- Closes a drone's lithium battery pack from above, for good: users must not get at the cells.
- Datum: centre of the pack's underside, y toward the plug end, z up.
- Mates with a tray whose rim is at z = 18.5: outline 49 x 150 mm, corner radius 2.5. Inside the rim runs a step 1.2 mm deep, which leaves an outer wall 0.6 mm thick; the step's floor is 0.6 mm wide.
- The plug sits at the front end in the middle, its top level with the rim; its flange is 26 mm wide.
- The cell stack's top is at z = 27.2, and it swells by up to 2.6 mm with age.
- The pack slides into a bay whose roof is at z = 33. A printed label on top mustn't rub off there.
- V-0 flame rating, drops from hand height, 0 to 35 °C.
- Quantity: 100,000 a year.

Swelling sets the height. The cells may grow to z = 29.8, so I put the inside of the roof at 30.6 and the top at 32. That leaves 1 mm under the bay's roof.

The lid is moulded in V-0 PC-ABS, which welds to a tray of the same plastic; its flame rating must be shown to hold at these thin walls. Walls are 1.6 mm and the roof 1.4 mm, or 1.1 mm under the label, with rounded edges on top for drops and for sliding in.

A tongue 1.1 mm deep and 0.9 mm thick drops into the tray's step with 0.1 mm of play on each side. It lines up the halves for the weld and closes the seam. Over the plug it's left out for 28 mm, enough for the 26 mm flange, and the lid's plain edge closes on the plug's top.

Two mouldings this long can differ by 0.2 mm, which the play just takes up; 0.03 mm a side would add up to only 0.06 mm, and many lids wouldn't drop in.

Under the tongue runs a pointed ridge for ultrasonic welding, 0.3 mm high and 0.35 mm wide, 0.9 mm in from the lid's outline. It melts first, and the lid sinks 0.2 mm until its edge meets the rim; the melt fills the 0.1 mm that the tongue leaves over the step's floor. Without the ridge, a tongue as deep as the step would land flat together with the edge and leave the melt no room, so the lid could come off in a drop and bare the cells.

The label lies in a panel of 37 x 114 mm, sunk 0.3 mm, so that the rim round it takes the rubbing.

The model, in FreeCAD:

```python
"""Battery lid."""

import math
import FreeCAD as App
import Part
from FreeCAD import Vector

PACK = (49, 150, 32)
PACK_SEAM = 18.5
PACK_WALL = 1.2


def tan(degrees):
    return math.tan(math.radians(degrees))


def outline(x, y, z, blend):
    """A closed wire at height z: a rectangle between two x and two y, with round corners."""
    (x0, x1), (y0, y1) = x, y
    corners = [
        (x0 + blend, y0 + blend, 180),
        (x1 - blend, y0 + blend, 270),
        (x1 - blend, y1 - blend, 0),
        (x0 + blend, y1 - blend, 90),
    ]
    arcs = [Part.makeCircle(blend, Vector(u, v, z), Vector(0, 0, 1), a, a + 90) for u, v, a in corners]
    edges = []
    for arc, after in zip(arcs, arcs[1:] + arcs[:1]):
        edges += [arc, Part.makeLine(arc.Vertexes[-1].Point, after.Vertexes[0].Point)]
    return Part.Wire(edges)


def slab(x, y, z, blend, draft=0):
    """A block between two x, two y and two z; with draft it narrows toward the second z."""
    start, end = z
    wire = outline(x, y, start, blend)
    if not draft:
        return Part.Face(wire).extrude(Vector(0, 0, end - start))
    wall = abs(end - start) * tan(draft)
    narrowed = outline((x[0] + wall, x[1] - wall), (y[0] + wall, y[1] - wall), end, blend - wall)
    return Part.makeLoft([wire, narrowed], True, True)


def fillet_top(shape, z, radius):
    """Rounds the edges that lie at height z."""
    return shape.makeFillet(radius, [e for e in shape.Edges if abs(e.CenterOfMass.z - z) < 1e-3])


PACK_FLOOR = PACK_WALL + 0.2
PACK_STEP, LID_WALL, PACK_COVE = 1.2, 1.6, 0.6
TONGUE_PLAY, MELT_ROOM = 0.1, 0.1  # on each side of the tongue, and between it and the step's floor
RIDGE, RIDGE_LEAN = (0.9, 0.35, 0.3), 28  # melts in the weld: its middle from the outline, width and height; the lean of its flanks leaves a tip 0.03 wide


def pack_rim(inward, start, end, draft=0):
    """The case's outline, so far in, for the step in which base and lid are welded."""
    x, y = PACK[0] / 2 - inward, PACK[1] / 2 - inward
    return slab((-x, x), (-y, y), (start, end), 2.5 - inward, draft)


x, y = PACK[0] / 2, PACK[1] / 2
lid = slab((-x, x), (-y, y), (PACK_SEAM, PACK[2]), 2.5, 1)
lid = fillet_top(lid, PACK[2], PACK_FLOOR + PACK_COVE)

room = slab((LID_WALL - x, x - LID_WALL), (LID_WALL - y, y - LID_WALL), (PACK_SEAM - 0.01, PACK[2] - PACK_FLOOR), 2.5 - LID_WALL, 1)
room = fillet_top(room, PACK[2] - PACK_FLOOR, PACK_COVE)
lid = lid.cut(room)

tongue_end = PACK_SEAM - PACK_STEP + MELT_ROOM
over_plug = Part.makeBox(28, 3, PACK[2], Vector(-14, y - 3, 0))
tongue = pack_rim(PACK_WALL / 2 + TONGUE_PLAY, PACK_SEAM, tongue_end)
tongue = tongue.cut(pack_rim(LID_WALL, PACK_SEAM + 1, 0)).cut(over_plug)
lid = lid.fuse(tongue).removeSplitter()

middle, wide, high = RIDGE
ridge = pack_rim(middle - wide / 2, tongue_end, tongue_end - high, RIDGE_LEAN)
ridge = ridge.cut(pack_rim(middle + wide / 2, tongue_end, tongue_end - high, -RIDGE_LEAN)).cut(over_plug)
lid = lid.fuse(ridge).removeSplitter()

lid = lid.cut(slab((6 - x, x - 6), (14 - y, y - 22), (PACK[2] - 0.3, PACK[2] + 1), 3))  # panel for the label

result = lid
Part.show(result)
```
